- Cushions a lithium pouch cell of 33 g along one of its long, narrow edges, inside a toy that may fall 1 m onto its back or face.
- Cell edge: 52 x 10 mm, corners rounded to 2 mm and chamfered 0.5 mm.
- Opposite it, a flat plastic wall, 1.35 mm away when assembled. At the front edge, two openings break into that wall from above, to 1.5 mm past the cell's middle.
- The cell must not rattle when the toy is shaken.
- It is fixed before the cell slides in, without wet glue: at the front edge to the wall only, at the rear edge both to the cell and to the wall, which there is a loose 42 x 8 mm plate that slides in with the cell.
- 40,000 a year.

The gap is 1.35 mm and must always be filled, so I take 2 mm foam: squeezed by about a third, it keeps pressing on the cell.

A pouch dislikes point loads. The pad therefore covers about three quarters of the edge's flat part with 42 x 8 mm, and stays 1 mm clear of the long sides, inside the chamfer. That gives 336 mm² at the rear, and some 230 mm² in front beside the openings, to spread the 0.033 x 9.81 x 1 = 0.32 J of a 1 m fall. Whether the foam alone is enough there is to be tested.

Steel-rule die cutting from foam sheet with adhesive on both faces suits such a plain shape. The rear pad needs both, to hold its plate to the cell; the front pad keeps the liner on its face toward the cell. The 1 mm corner radii keep the corners from peeling.

The part in CadQuery (millimetres):

```python
"""Cell pad."""

import cadquery as cq

PAD = (42, 8)
PAD_R = 1
PAD_T = 2
size = PAD
thickness = PAD_T

result = (
    cq.Workplane("XY")
    .rect(*size)
    .extrude(thickness)
    .edges("|Z")
    .fillet(PAD_R)
)
```
